A driven rear wheel of a patrol robot needs a bearing carrier between its suspension plate and its hub; distances run outward from the robot's middle. The plate's outer face lies at 120, with an 80 bore, 8 thick, and four M6 screws on a 100 circle, at 45 degrees to upright, pass it into the gearbox behind; a coupling 40 across turns from 127 to 177, and its set screws at 138 and 166 must be reached with a key from below. Two bearings, 52 outside and 15 wide, lie at 180 to 195 and 221 to 236, where a seal cap 74 across closes the end with four M4 screws on a 63 circle. The wheel's middle, at 283, carries 385 N and three times that in a jolt, in road spray; 200 a year.

Everything here is round about one axis, so I turn it from 6061-T6 and get the spigot and both bearing seats true to each other. Black anodising keeps off the spray.

A 3 mm long spigot centres it in the plate's bore, and a flange 116 across and 10 thick takes the four screws. The barrel is 74 across, like the seal cap. At the end that leaves 11 of wall round the 52 seat, enough for the M4 threads in its middle.

One 52 bore runs through both seats and stops against a shoulder at 180. Behind it the bore is 46, 3 clear of the coupling all round. Two 7 mm holes underneath let a key reach the set screws, and rubber plugs then close them against the spray.

A jolt bends the barrel beside the flange with 1,155 N x 153 mm, or about 5 MPa, so stiffness and threads set its size, not strength.

CAD program (FreeCAD, mm):

```python
"""Axle housing. z runs outward from the robot's middle, x points up."""

import math
import FreeCAD as App
import Part
from FreeCAD import Vector

CHEEK_X = 112
CHEEK_T = 8
REDUCER_PCD = 100
REAR_BEARING_XS, HOUSING_END_X, CAP_PCD, CHEEK_BORE = (180, 221), 236, 63, 80
COUPLING_X = 127
COUPLING_L = 50
COUPLING_SCREW_Z = 11
PLUG_D = 7
CLEAR = {3: 3.4, 4: 4.5, 5: 5.5, 6: 6.6, 8: 9, 10: 10.5}
PITCH = {3: 0.5, 4: 0.7, 5: 0.8, 6: 1, 8: 1.25, 10: 1.5, 12: 1.75, 16: 2}
COUPLING_SCREW_XS = (COUPLING_X + COUPLING_SCREW_Z, COUPLING_X + COUPLING_L - COUPLING_SCREW_Z)
X = Vector(1, 0, 0)
Z = Vector(0, 0, 1)


def polar(radius, count, z, start=0):
    """Points spread evenly on a circle about z."""
    angles = [math.radians(start + 360 * i / count) for i in range(count)]
    return [Vector(radius * math.cos(a), radius * math.sin(a), z) for a in angles]


def chamfered(corners):
    """The points of a turned piece's half section; a third number is that corner's chamfer."""
    points = []
    for before, corner, after in zip(corners[-1:] + corners, corners, corners[1:] + corners[:1]):
        for other in (before, after) if len(corner) > 2 else (corner,):
            share = corner[2] / math.dist(other[:2], corner[:2]) if len(corner) > 2 else 0
            points.append(tuple(corner[k] + (other[k] - corner[k]) * share for k in (0, 1)))
    return points


def section(corners):
    """A half section through (r, z), to revolve about z."""
    points = [Vector(r, 0, z) for r, z in chamfered(corners)]
    return Part.Face(Part.makePolygon(points + points[:1]))


def tapped(d, depth):
    """The room of a blind tapped hole under z = 0, with the drilled end below its thread."""
    core, end = round(d - PITCH[d] + 0.01, 1) / 2, depth + 3 * PITCH[d]
    profile = section([(0, 0), (0, -end - 0.6 * core), (core, -end), (core, -depth), (d / 2, -depth), (d / 2, 0)])
    return profile.revolve(Vector(0, 0, 0), Z, 360)


HOUSING = [(23, CHEEK_X + 5, 0.5), (CHEEK_BORE / 2 - 0.03, CHEEK_X + 5, 0.5), (CHEEK_BORE / 2 - 0.03, CHEEK_X + CHEEK_T), (58, CHEEK_X + CHEEK_T, 0.5), (58, CHEEK_X + CHEEK_T + 10, 0.5),
           (37, CHEEK_X + CHEEK_T + 10, 2), (37, HOUSING_END_X, 0.5), (26, HOUSING_END_X, 0.5), (26, REAR_BEARING_XS[0]), (23, REAR_BEARING_XS[0])]


def make_axle_housing():
    housing = section(HOUSING).revolve(Vector(0, 0, 0), Z, 360)
    cuts = [Part.makeCylinder(CLEAR[6] / 2, 30, p) for p in polar(REDUCER_PCD / 2, 4, CHEEK_X, 45)]
    for z in COUPLING_SCREW_XS:  # a key reaches the coupling's set screws here
        cuts.append(Part.makeCylinder(PLUG_D / 2, 40, Vector(0, 0, z), X * -1))
    cuts += [tapped(4, 10).translated(p) for p in polar(CAP_PCD / 2, 4, HOUSING_END_X)]
    return housing.cut(cuts)


result = make_axle_housing()
Part.show(result)
```
